This link joins a drawing robot's right elbow to its pen, 110 mm away; 100,000 are made a year. In mm, with z 0 on the elbow's seat face, the elbow below offers a greased pocket 12.15 across and 3.8 deep round a 4.6 post, on which a screw's 6.5 flange sits at z 1.2, to be hidden by a pressed 9.1 cap. At the pen axis the other forearm's ring, bore 15.5 and top at z −0.1, must turn on this part, a pen tube is welded on at z −10.6, and a 10 marker passes through. A marker cover 18.6 across drops in from above with two hooks, between radii 7.9 and 9, 3.4 deep and 8.4 long, which lock by a 32° clockwise turn under a 1.4 lip. The pen may be pushed up with 0.5 N.

Both forearms should turn about the marker itself, so this one ends in a sleeve on the pen axis. It is 15.3 mm across, with 0.2 mm of play in the other ring, and reaches down to the weld at z −10.6. Its 11 mm bore lets the marker through.

The ring above is 21 mm across. A shallow recess centres the cover, and two curved slots take its hooks. The pockets into which the hooks turn are open from below, just outside the sleeve. The mould's two halves therefore form slots, lip and pockets without a slide.

At the elbow a 12 mm journal runs in the pocket. A web 1.6 mm thick has its top at z 1.1, so the screw's flange keeps it down with 0.1 mm of play and never clamps it. The 9 mm seat above takes the cap.

The bar is 11 by 5.5 mm, grooved underneath. The push gives 0.5 × 110 = 55 N·mm, or about 2 MPa, so moulded ABS is enough.

CAD program (CadQuery, mm):

```python
"""Right forearm.

The origin is on the elbow's axis, in the middle of the bar's thickness, 2.75 above the elbow's seat face; x points to the pen.
ARM_Z and SLEEVE_FOOT are heights above the table; ELBOW_POST counts from the middle of the curved arm, which carries the elbow.
"""

from math import asin, cos, degrees, radians, sin, tan
import cadquery as cq

DRAFT = 0.6
ARM_Z = 54
FOREARM = 110
ARM_W = 11
CURVED_T = 5.6
FORE_T = 5.5
GROOVE_W, GROOVE_RIB, GROOVE_ROOF = 2.3, 1.8, 3.3  # two grooves under each bar, with a rib between them
ELBOW_D = 16
ELBOW_CAP_D = 9
JOURNAL_D = 12
JOURNAL_L = 2.6
ELBOW_POST = 4
ELBOW_WEB = 1.6
RUN = 0.2  # clearance of moulded guides
END_PLAY = 0.1  # under an elbow screw's flange; it is set by two steps of about 1 mm, which moulding holds closely
FORE_Z = CURVED_T / 2 + FORE_T / 2  # forearms above and below the curved arms
SEAT_FLOOR = ELBOW_POST - END_PLAY - FORE_Z  # of the elbow cap's seat, from a forearm's middle
RING_D, RING_RECESS, RING_MOUTH = 21, 0.6, 11
BAYONET_R, BAYONET_AT, BAYONET_ARC = (6.8, 9.2), 28, 70  # the two slots in the pen ring
BAYONET_DEPTH, BAYONET_LIP, BAYONET_TURN, HOOK_R = 3.6, 1.4, 32, (7.9, 9)
SLEEVE_D, SLEEVE_FOOT = 15.3, 46.2  # the pen joint's journal
BOSS_D = 4.6
SIDES = (1, -1)  # left, right


def lean(height, draft=DRAFT):
    return abs(height) * tan(radians(draft))


def turned(points, x=0):
    """A profile of (radius, height) corners, turned about the upright axis at x."""
    return cq.Workplane("YZ", origin=(x, 0, 0)).polyline(points).close().revolve(360, (0, 0, 0), (0, 1, 0))


def polar(radius, angle):
    return radius * cos(radians(angle)), radius * sin(radians(angle))


def sector(plane, radii, middle, arc, less):
    """The outline of a stretch of a ring, drawn in by less on every side."""
    inner, outer = radii[0] + less, radii[1] - less
    inner_half, outer_half = (arc / 2 - degrees(asin(less / radius)) for radius in (inner, outer))
    return (
        plane.moveTo(*polar(inner, middle - inner_half))
        .lineTo(*polar(outer, middle - outer_half))
        .threePointArc(polar(outer, middle), polar(outer, middle + outer_half))
        .lineTo(*polar(inner, middle + inner_half))
        .threePointArc(polar(inner, middle), polar(inner, middle - inner_half))
        .close()
    )


def sectors(centre, radii, middle, arc, start, end):
    """Two opposite stretches of a ring; they narrow toward end by the draft."""
    wide = sector(cq.Workplane("XY", origin=(centre, 0, start)), radii, middle, arc, 0)
    stretch = sector(wide.workplane(offset=end - start), radii, middle, arc, lean(end - start)).loft(ruled=True)
    return stretch.union(stretch.rotate((centre, 0, 0), (centre, 0, 1), 180))


def bar(start, end, thickness):
    """An arm's bar: flat above and below, with round flanks."""
    return cq.Workplane("YZ", origin=(start, 0, 0)).slot2D(ARM_W, thickness).extrude(end - start)


def grooves(start, end, thickness):
    """The two drafted grooves in a bar's underside."""
    low, high = -thickness / 2 - 0.2, thickness / 2 - GROOVE_ROOF
    near, far, less = GROOVE_RIB / 2, GROOVE_RIB / 2 + GROOVE_W, lean(high - low, 3)
    section = cq.Workplane("YZ", origin=(start, 0, 0))
    for side in SIDES:
        section = section.polyline(
            [(side * y, z) for y, z in ((near, low), (far, low), (far - less, high), (near + less, high))]
        ).close()
    return section.extrude(end - start)


def forearm_bar():
    """A forearm's bar and elbow eye: a journal toward the curved arm, a web for the screw's flange, and the cap's seat."""
    half, r, journal, seat, hole = FORE_T / 2, ELBOW_D / 2, JOURNAL_D / 2, ELBOW_CAP_D / 2, BOSS_D / 2 + RUN
    foot, web = -half - JOURNAL_L, SEAT_FLOOR - ELBOW_WEB
    start, end = r - 2.5, FOREARM - RING_D / 2 + 1.7
    eye = turned([
        (seat, foot), (journal - 0.3, foot), (journal - 0.01, foot + 0.3), (journal + 0.01, -half),
        (r - 0.1, -half), (r, 0), (r - 0.1, half - 0.4), (r - 0.5, half),
        (seat + 0.15, half), (seat + 0.02, half - 0.3), (seat - 0.02, SEAT_FLOOR), (hole, SEAT_FLOOR),
        (hole + 0.02, web + 0.3), (hole + 0.3, web), (seat - 0.05, web),
    ])
    return bar(start, end, FORE_T).cut(grooves(start, end, FORE_T)).union(eye)


def bayonet_pockets():
    """Open from below, beside the slots: the marker cover's hooks turn into them, under a lip."""
    radii, middle = (HOOK_R[0] - 0.2, HOOK_R[1] + 0.25), BAYONET_AT - (BAYONET_ARC + BAYONET_TURN) / 2 + 1
    return sectors(FOREARM, radii, middle, BAYONET_TURN + 2, -FORE_T / 2, FORE_T / 2 - RING_RECESS - BAYONET_LIP)


half, r, sleeve, mouth, foot = FORE_T / 2, RING_D / 2, SLEEVE_D / 2, RING_MOUTH / 2, SLEEVE_FOOT - ARM_Z - FORE_Z
tip = sleeve - lean(foot + half)
deck, recess = half - RING_RECESS, BAYONET_R[1] + 0.2

# the ring, on the sleeve that the left forearm turns on
ring = turned([
    (0, foot), (tip - 0.3, foot), (tip, foot + 0.3), (sleeve, -half),
    (r - 0.05, -half), (r, 0), (r - 0.05, half), (0, half),
], FOREARM)
bore = turned([
    (0, foot), (mouth - lean(deck - foot), foot), (mouth, deck - 0.3), (mouth + 0.3, deck),
    (recess, deck), (recess + 0.05, half), (0, half),
], FOREARM)

result = (
    forearm_bar()
    .union(ring)
    .cut(bore)
    .cut(sectors(FOREARM, BAYONET_R, BAYONET_AT, BAYONET_ARC, deck, deck - BAYONET_DEPTH))
    .cut(bayonet_pockets())
)
```
